Stator core for the 4.5 kW motor of a rope hoist. The motor has a conical rotor: the field pulls it axially into the stator, and that movement lifts the brake. Stations run from the motor's mounting face.

- Supply: 380 V, 50 Hz, three phases; four poles, 1380 rpm
- Rotor: from 38 to 158 mm, tapering from 73 to 53 mm radius. It moves 1.5 mm toward its narrow end when pulled in, and must then keep 0.4 mm of air
- Frame: iron, with a 210 mm seat from 37 to 130 mm and a 216 mm bore on both sides of it
- Winding: its heads take 34 mm beyond each end of the core
- Forces on the core: 75 N m at starting, and at least 650 N along the axis
- Quantity: 2000 a year

Every sheet of this core comes from one stamping tool, although the bore is a cone. The slots start at 52 mm radius, inside the narrowest part of the finished bore, so boring the stack opens all of them. The sheets are 0.5 mm electrical steel, which keeps eddy currents small; 120 mm takes about 240.

The bore tapers from 73.65 to 53.65 mm radius. This leaves 0.65 mm of air at rest. A stroke of 1.5 mm on a slope of 1 in 6 closes it by 0.25 mm, to the 0.40 mm asked for.

Thirty-six slots give three for each pole and phase. They widen outward from 3 to 8.5 mm, so the teeth between them stay nearly parallel, 6 to 7 mm wide. Behind the slots, 15 mm of steel carries the flux from pole to pole.

The outside is 210.12 mm. Shrunk into the 210 mm seat, it is held against both torque and axial pull over the 92 mm from 38 to 130. The last 28 mm, about 56 sheets, stand free in the 216 mm bore, where the shrink fit cannot hold them, and a loose stack cannot be bored. The sheets are therefore coated with bonding varnish and baked under pressure into one block before the cone is bored. The axial pull presses the free sheets onto the rest, and the bond passes on their share of the torque: at most 28/120 of 75 N m, or 17.5 N m. On the ring behind the slots that is a shear of 0.02 N/mm2, which baked varnish carries easily.

The model, in CadQuery:

```python
"""Hoist stator."""

import cadquery as cq

core = (38, 158)  # the sheets are bonded into one block before the cone is bored
stator_d = 210
cone = (73, 53)
gap = 0.65
slots = 36
slot = [(52, 3), (90, 8.5)]
shrink = 0.12

length = core[1] - core[0]


def cone_cut():
    """The cone of the air gap, grown by gap."""
    return (
        cq.Workplane("XZ")
        .polyline([(0, core[0]), (cone[0] + gap, core[0]), (cone[1] + gap, core[1]), (0, core[1])])
        .close()
        .revolve(360, (0, 0, 0), (0, 1, 0))
    )


def stator_slots():
    flank = [(r, width / 2) for r, width in slot]
    cutter = (
        cq.Workplane("XY", origin=(0, 0, core[0]))
        .polyline([(r, -half) for r, half in flank] + flank[::-1])
        .close()
        .extrude(length)
        .val()
    )
    return (
        cq.Workplane("XY")
        .polarArray(0, 180 / slots, 360, slots)
        .eachpoint(lambda loc: cutter.moved(loc))
    )


result = (
    cq.Workplane("XY", origin=(0, 0, core[0]))
    .circle((stator_d + shrink) / 2)
    .extrude(length)
    .cut(cone_cut())
    .cut(stator_slots())
)
```
